The steel column of a roll manipulator has a hand hole for reaching an air fitting inside. The hole weakens the column, and this part makes up for it and carries the hole's cover.

- Column: outside diameter 219 mm, wall 12 mm, weldable steel.
- Hole: 100 mm wide and 150 mm high with round ends. Its centre is the datum.
- Bending moment at the hole: 27 kN m, from any side.
- The hole must stay fully open for a hand and a spanner.
- Cover: curved sheet, 220 mm high, spanning 76 degrees, held by two M6 screws 100 mm above and below the datum.
- A flange overhangs the column 145 mm above the datum. Other fittings begin 57 degrees round from it.
- Indoors, painted with the column.
- 30 a year.

The hole takes about 1,250 mm² out of the column's wall, just where bending stresses it most. Left open, its edge would see a nominal 120 MPa under 27 kN m from the worst side. I lay a curved plate of the column's own thickness, 12 mm, round the hole. It is 250 mm high and spans 110 degrees, which puts back about 1,170 mm² beside the opening and brings the nominal stress down to about 84 MPa.

In the flat, the window is 12 mm larger than the hole all round. That ledge lets the plate be welded along its inner edge as well as its outer one, so the load enters from both sides and the hole stays clear. On the column the ledge is 12 mm above and below the hole but only 6.9 mm at its sides, because the plate's inner face closes in as it is rolled and the hole is cut straight through. The inner weld is therefore a 5 mm fillet. Each strip beside the window carries at most 49 kN (586 mm² at 84 MPa). Even with 5 mm fillets on both its edges, 125 mm and 87 mm long from mid-height up, the welds see only about 66 MPa in shear.

S355 plate is laser cut flat with its window, then rolled to the column. The window's walls therefore stand radial. The cover's M6 threads sit in the full 12 mm, 13 mm beyond the window, so no nut is needed inside the column.

CAD program (CadQuery, mm):

```python
"""Column doubler. Its window is cut in the flat, so its walls stand radial; it is welded round its edge and on the ledge round the hole.
The origin lies on the column's axis, level with the hole's centre; the hole faces +x."""

import math
import cadquery as cq

COLUMN_D = 219
HAND_HOLE = (100, 150)
HAND_LEDGE = 12
HAND_PITCH = 200
DOUBLER = (12, 250, 110)

COLUMN_R = COLUMN_D / 2


def hand_hole(margin=0):
    r, end = HAND_HOLE[0] / 2 + margin, (HAND_HOLE[1] - HAND_HOLE[0]) / 2
    a, b, c, d = [cq.Vector(x, y) for x, y in ((r, -end), (r, end), (-r, end), (-r, -end))]
    return cq.Wire.assembleEdges([
        cq.Edge.makeLine(a, b),
        cq.Edge.makeThreePointArc(b, cq.Vector(0, end + r), c),
        cq.Edge.makeLine(c, d),
        cq.Edge.makeThreePointArc(d, cq.Vector(0, -end - r), a),
    ])


def rolled_plate(r, t, h, arc):
    """About z, its crown on +x; r is its inner radius."""
    return (
        cq.Workplane("XZ")
        .moveTo(r + t / 2, 0)
        .rect(t, h)
        .revolve(arc, (0, 0), (0, 1))
        .rotate((0, 0, 0), (0, 0, 1), -arc / 2)
    )


middle, count, window = COLUMN_R + DOUBLER[0] / 2, 72, hand_hole(HAND_LEDGE)
rim = window.positions([k / count for k in range(count)])
rims = [
    cq.Edge.makeSpline(
        [cq.Vector(x, x * math.tan(q.x / middle), q.y) for q in rim],
        periodic=True,
        parameters=list(range(count + 1)),
    )
    for x in (COLUMN_R / 2, COLUMN_D)
]
opening = cq.Solid.makeLoft([cq.Wire.assembleEdges([edge]) for edge in rims], True)

screws = (
    cq.Workplane("YZ")
    .pushPoints([(0, i * HAND_PITCH / 2) for i in (-1, 1)])
    .circle(6 / 2)
    .extrude(COLUMN_D)
)

result = rolled_plate(COLUMN_R, *DOUBLER).cut(cq.Workplane(obj=opening)).cut(screws)
```
